A pedal presses a pump's plunger through a roller. Design the pin that carries the roller in the pedal.

Datum: the middle of the pedal, on the roller's axis.

- Pedal cheeks: 4 mm steel, outer faces 18 mm either side of the datum, with holes of 12.3 mm in line.
- Roller: between the cheeks, 27 mm long, with a bore of 12.2 mm. It turns on the pin at each stroke.
- Load: up to 3.5 kN on the roller, square to the axis.
- The pin must not work its way out, and must come out for service with hand tools.
- Beyond the cheeks there is room for 24 mm across, as a fixed bracket stands near.
- Oily workshop, 3,000 jacks a year with one pin each.

With the load spread along the roller and the cheeks' middles 32 mm apart, the pin bends with 3,500 x (32/4 - 27/8) = 16 Nm. A 12 mm pin has a section modulus of 170 mm³, so it sees 95 MPa, which C45 carries easily.

It is turned from bar, parted off and zinc-plated. The holes leave 0.2 to 0.3 mm for the coat and for turning.

A head, 17 mm across and 3 mm thick, stops it on one side. On the other a standard circlip sits in a groove of 11.5 mm root, so circlip pliers are the only tool needed. From head to groove is 36.5 mm, half a millimetre more than the pedal's width, so the cheeks are not pinched. The shank runs 40 mm under the head, and both ends have 0.5 mm chamfers.

CAD program (CadQuery, mm):

```python
"""Push pin, along z. Its head's underside is at z = 0, on a cheek's outer face 18 mm from the datum; the shank runs toward -z."""

import cadquery as cq

PEDAL_W = 36
PIN_D, PIN_HEAD_D, PIN_HEAD_H = 12, 17, 3
CIRCLIPS = {12: (11.5, 1, 3.3, 1.8), 18: (17, 1.2, 3.9, 2.4), 20: (19, 1.2, 4, 2.6), 25: (23.9, 1.2, 4.4, 3)}  # DIN 471: groove, thickness, lug, back


def clip_groove(d, z):
    """Seat of a DIN 471 circlip, from z down."""
    root, thickness = CIRCLIPS[d][:2]
    return cq.Workplane("XY", origin=(0, 0, z)).circle(d).circle(root / 2).extrude(-(thickness + 0.1))


grip = PEDAL_W + 0.5

pin = (
    cq.Workplane("XY")
    .circle(PIN_HEAD_D / 2)
    .extrude(PIN_HEAD_H)
    .union(cq.Workplane("XY").circle(PIN_D / 2).extrude(-grip - 3.5))
    .cut(clip_groove(PIN_D, -grip))
)
pin = pin.faces(">Z").edges().chamfer(0.5)
pin = pin.faces("<Z").edges().chamfer(0.5)

result = pin
```
